Terminal of a 400 V capacitor. The insulating cover is moulded round it. 200,000 a year.

Depths are from the face on which the customer's lug lies.

- Lug: 5.3 mm hole, up to 2 mm thick, clamped by a 10-32 UNF screw 9.5 mm long with a 0.6 mm lock washer. Tightened to 2.5 N·m; the part may not turn in the cover.
- Cover: a boss 11 mm across from 2.8 to 7.8 mm, then a wide plate down to 15.8 mm.
- Inside: two aluminium strips, 10 × 0.25 mm with 3.2 mm holes, lie against a seat at 17.3 mm. An aluminium washer follows, 8 mm across and 0.8 mm thick. All must be fastened permanently, without heat.
- 10 A rms.
- No leak past or through it at 9 bar.
- Glycol electrolyte on the inner end, −40 to 105 °C.

One piece has to conduct, seal, resist torque and end in a rivet. Aluminium 1050-H14 conducts well, is soft enough to rivet cold and matches the strips. Purer metal would leak less at the plus pole, so leakage is to be tested. It is cold-headed, then faced, grooved, drilled and tapped.

- **Thread:** 11.5 mm deep, 9.5 mm of it full, so the screw can't bottom even without a lug. The hole is blind, with 3.9 mm of metal below it.
- **Shank:** 9.5 mm, with two grooves down to 8 mm in which the resin seals. Torsion there is 2500 / 87 mm³ = 29 MPa.
- **Foot:** an 11 mm hexagon, 4.8 mm of it in the resin, stops turning. It stands 1.5 mm proud as the strips' seat.
- **Tail:** 3 mm, upset to a 4.5 mm head. That is 16 mm², less than the 24 mm² contact face that backs the riveting.

At 2.5 N·m the contact face sees about 110 MPa, near yield, so it may bed in.

CAD program (CadQuery, mm):

```python
"""Post. As riveted over two tabs and their washer."""

from math import cos, radians, tan
import cadquery as cq

COVER_T = 8
BOSS_H = 5
POST_D, POST_H, POST_EDGE = 8, 2.3, 0.2
SHANK_D, SHOULDER_T = 9.5, 0.5  # the shoulder lies on top of the boss
SHANK_GROOVES = [(POST_H + SHOULDER_T, 6), (9.6, 1)]  # depth of the upper edge and width; resin seals in them
FOOT_AF, FOOT_TOP = 11, 11  # hexagon against the screw's torque, and the tabs' seat
SEAT_PROUD = 1.5  # below the cover
TAIL_D, RIVET_D, RIVET_H = 3, 4.5, 1  # the head is smaller than the contact face that backs the riveting
THREAD_D = 4.83
THREAD_DEPTH = 11.5
TAP_DRILL, DRILL_DEPTH, DRILL_POINT, MOUTH_D = 4.05, 12.7, 140, 5.2  # blind, so that it can't leak
TAB_T = 0.25
WASHER_T = 0.8
POST_RISE = BOSS_H + SHOULDER_T + POST_H
POST_L = POST_RISE + COVER_T + SEAT_PROUD
RIVET_GRIP = 2 * TAB_T + WASHER_T
TAIL_L = RIVET_GRIP + RIVET_H * (RIVET_D / TAIL_D) ** 2
POINT_H = TAP_DRILL / 2 / tan(radians(DRILL_POINT / 2))


def make_ring(bore, wall, height):
    return cq.Workplane("XY").circle(bore / 2 + wall).circle(bore / 2).extrude(height)


def make_post_blank():
    """Before riveting: the tail is longer by the metal of its head."""
    post = cq.Workplane("XY").circle(POST_D / 2).extrude(-POST_H).faces(">Z").edges().chamfer(POST_EDGE)
    shank = cq.Workplane("XY", origin=(0, 0, -POST_H)).circle(SHANK_D / 2).extrude(POST_H - POST_L)
    post = post.union(shank)
    for top, width in SHANK_GROOVES:
        post = post.cut(make_ring(POST_D, SHANK_D - POST_D, width).translate((0, 0, -top - width)))
    foot = (
        cq.Workplane("XY", origin=(0, 0, -FOOT_TOP))
        .polygon(6, FOOT_AF / cos(radians(30)))
        .extrude(FOOT_TOP - POST_L)
    )
    tail = cq.Workplane("XY", origin=(0, 0, -POST_L)).circle(TAIL_D / 2).extrude(-TAIL_L)
    bore = (
        cq.Workplane("XZ")
        .polyline([(0, 0), (0, -DRILL_DEPTH - POINT_H), (TAP_DRILL / 2, -DRILL_DEPTH), (TAP_DRILL / 2, -THREAD_DEPTH),
                   (THREAD_D / 2, -THREAD_DEPTH), (THREAD_D / 2, (THREAD_D - MOUTH_D) / 2), (MOUTH_D / 2, 0)])
        .close()
        .revolve(360, (0, 0), (0, 1))
    )
    return post.union(foot).union(tail).cut(bore)


under_washer = cq.Workplane("XY", origin=(0, 0, -POST_L - RIVET_GRIP))
tail_end = under_washer.circle(TAIL_D).extrude(-TAIL_L)
rivet_head = under_washer.circle(RIVET_D / 2).extrude(-RIVET_H)

result = make_post_blank().cut(tail_end).union(rivet_head)
```
